This is the lower half of a plain hinge on the inner side of a left knee brace; 20 are needed a year. All sizes are from the knee axis and the hinge's leg-side face. The upper half is a 10 mm thick fork with a 3.3 mm slot in its middle plane. Below and behind the axis its cheeks end at a 14 mm radius, and the slot's floor is level, 15 mm above the axis, reaching 34 mm forward. A bronze bush, 8.035 mm outside and 2.8 mm long, is to be pressed in at the axis. Below, an upright 19.6 by 5 mm is held by M4 screws 67 and 79 mm down. Its centreline is 20 mm forward, its end 58 mm down, and its near face 5 mm from the datum face. The knee bends 110 degrees and must stop 2 degrees past straight, under up to 30 N m.

A 3 mm blade in the 3.3 mm slot leaves 0.15 mm a side. Both its faces are milled from one zero, so that it stays central in the 10 mm plate. The full thickness begins 20 mm below the axis, 6 mm clear of the fork's cheeks.

The stop is a shoulder on the blade, 14 to 34 mm forward, cut 2 degrees off level so that it lands flat on the slot's floor. At a mean lever of 24 mm, 30 N m gives 1,250 N on 20 by 3 mm, or 21 MPa. Where the blade meets the step it is about 35 mm wide, and bending there is near 50 MPa. 7075-T6 takes both easily.

The head's 12 mm radius clears the slot's floor by 3 mm. The upright lies in a channel 19.68 mm wide, whose sides keep it from turning on its two screws. Reliefs in the channel's corners let the bar's square end seat.

The part in build123d (millimetres):

```python
"""Left knee tongue."""

import math
from functools import cache
from build123d import *

LEFT, RIGHT = SIDES = (-1, 1)
LOW = (Align.CENTER, Align.CENTER, Align.MIN)
OFFSET = 20  # the knee axis lies behind the uprights
KNEE_PAST = 2
LEAD_IN = 0.4
BAR_T = 5
TAB_T, TAB_W, TAB_END = 10, 28, 89
TENON_W = 19.6
CHANNEL_W, CHANNEL_FROM, CHANNEL_FLOOR = TENON_W + 0.08, 58, TAB_T - BAR_T
RELIEF_W, RELIEF_PAST = 5.4, 3.2
CHANNEL_SCREWS = (67, 79)
BLADE_T = 3
BUSH_D = 8
FORK_R = 14
FORK_FLOOR = 15
FORK_FILLET = 8
TONGUE_R, TONGUE_STEP, TONGUE_NECK = 12, 20, 32


def polar(diameter, angles):
    return [Vector(diameter / 2, 0).rotate(Axis.Z, a) for a in angles]


def nearest(shapes, *points):
    return [shapes.sort_by_distance(point)[0] for point in points]


def stop_face(height, x):
    """A point of a face on the shank that lies level at that height when the knee is on its stop."""
    past = math.radians(KNEE_PAST)
    return x, (height - x * math.sin(past)) / math.cos(past)


def channel_outline(way):
    """The seat of an upright, above (1) or below (-1) the knee, with a relief for each corner of the bar."""
    length = TAB_END - CHANNEL_FROM + 4
    with BuildSketch() as seat:
        with Locations((OFFSET, way * (CHANNEL_FROM + length / 2))):
            Rectangle(CHANNEL_W, length)
        with Locations((OFFSET, way * CHANNEL_FROM)):
            with GridLocations(CHANNEL_W - RELIEF_W, 0, 2, 1):
                SlotOverall(2 * RELIEF_PAST, RELIEF_W, rotation=90)
    return seat.sketch


def lead_in(diameter, face, way, size=LEAD_IN):
    """The cone at the mouth of a bore, in a face that looks up (1) or down (-1)."""
    return turned((0, face), (diameter + 2 * size, face), (diameter, face - way * size), (0, face - way * size))


def channel(way):
    """What is cut from a tab for its upright: the seat with its edges broken, and the M4 holes."""
    with BuildPart() as cut:
        extrude(Plane.XY.offset(CHANNEL_FLOOR) * channel_outline(way), BAR_T)
        with BuildSketch(Plane.XZ.offset(-way * CHANNEL_FROM)):
            with Locations((OFFSET, TAB_T)):
                Trapezoid(CHANNEL_W + 2 * LEAD_IN, LEAD_IN, 45, rotation=180, align=(Align.CENTER, Align.MIN))
        extrude(amount=TAB_END - CHANNEL_FROM, dir=(0, way, 0))
        with Locations(*[(OFFSET, way * y) for y in CHANNEL_SCREWS]):
            Cylinder(2, CHANNEL_FLOOR, align=LOW)
    return cut.part


def turned(*profile):
    """A ring from its (diameter, height) corners."""
    with BuildPart() as ring:
        with BuildSketch(Plane.XZ):
            Polygon(*[(d / 2, z) for d, z in profile], align=None)
        revolve()
    return ring.part


def knee_tongue_plan():
    rear, front = OFFSET - TAB_W / 2, OFFSET + TAB_W / 2
    with BuildSketch() as plan:
        Circle(TONGUE_R)
        Polygon(polar(2 * TONGUE_R, [215])[0], (rear, -TONGUE_NECK), (rear, -TAB_END), (front, -TAB_END), stop_face(FORK_FLOOR, front),
                stop_face(FORK_FLOOR, FORK_R), polar(2 * TONGUE_R, [100])[0], align=None)  # the shoulder lands flat on the floor of the fork's slot
        fillet(nearest(plan.vertices(), (rear, -TONGUE_NECK)), FORK_FILLET)
    return plan.sketch


@cache
def make_knee_tongue(hand):
    with BuildPart() as tongue:
        extrude(knee_tongue_plan(), TAB_T)
        with Locations(*[(0, -TONGUE_STEP, z) for z in (0, TAB_T)]):
            Box(TAB_END, TAB_END, TAB_T - BLADE_T, align=(Align.CENTER, Align.MIN, Align.CENTER), mode=Mode.SUBTRACT)
        Hole(BUSH_D / 2)
        add(lead_in(BUSH_D, (TAB_T + BLADE_T) / 2, 1), mode=Mode.SUBTRACT)
        add(channel(-1), mode=Mode.SUBTRACT)
        if hand < 0:
            mirror(about=Plane.YZ, mode=Mode.REPLACE)
    return tongue.part


result = make_knee_tongue(-LEFT)
```
